300 pivots a year, please, for the finger roots of a prosthetic hand.

Each finger ends in a fork, 9.6 mm wide over its two plastic cheeks, with a gap of 4.7 mm. A 4 mm thick plastic arm stands in the gap. Cheeks and arm are drilled 1.65 mm on one axis. The finger swings by about 50° on the arm, many hundred times a day.

With 5 N on an open fingertip the pivot passes 88 N between arm and fork. The fork moves in a slot 10 mm wide, so nothing may stick out to either side. The cheeks are thin and must not be squeezed or split. A technician should be able to take the joint apart. Sweat and grease get in.

With only 0.2 mm beside each cheek, there is no room for a head or a clip, and bending or riveting the ends would crush the cheeks. So this is a straight pin, cut from 1.6 mm stainless wire, 9.4 mm long. It ends 0.1 mm inside each face. Chamfers of 0.2 mm help it through the three holes.

A drop of cyanoacrylate at each end fixes it in the cheeks, and the arm turns on it. The glue carries none of the finger's load, and a drift breaks it free.

The wire must be hard-drawn. Taking each cheek's force at its middle, 44 N × 2.6 mm gives 114 N mm, and over a section modulus of 0.40 mm³ that is about 285 MPa. Annealed 304 would start to bend there; hard-drawn wire has a wide margin. Being stainless, it stands the sweat.

CAD program (CadQuery, mm):

```python
"""Root pin."""

import cadquery as cq

ROOT_PIN_D, ROOT_PIN_L, ROOT_PIN_CHAMFER = 1.6, 9.4, 0.2


def make_root_pin():
    """Straight hard-drawn wire. It slides through fork and arm, and a drop of cyanoacrylate at each end fixes it in the fork's cheeks; a drift breaks it free.

    The glue carries none of the finger's load, and the walls of the fork's slot stand before the pin's ends.
    """
    return (
        cq.Workplane("XY")
        .circle(ROOT_PIN_D / 2)
        .extrude(ROOT_PIN_L / 2, both=True)
        .faces("<Z or >Z")
        .edges()
        .chamfer(ROOT_PIN_CHAMFER)
    )


result = make_root_pin()
```
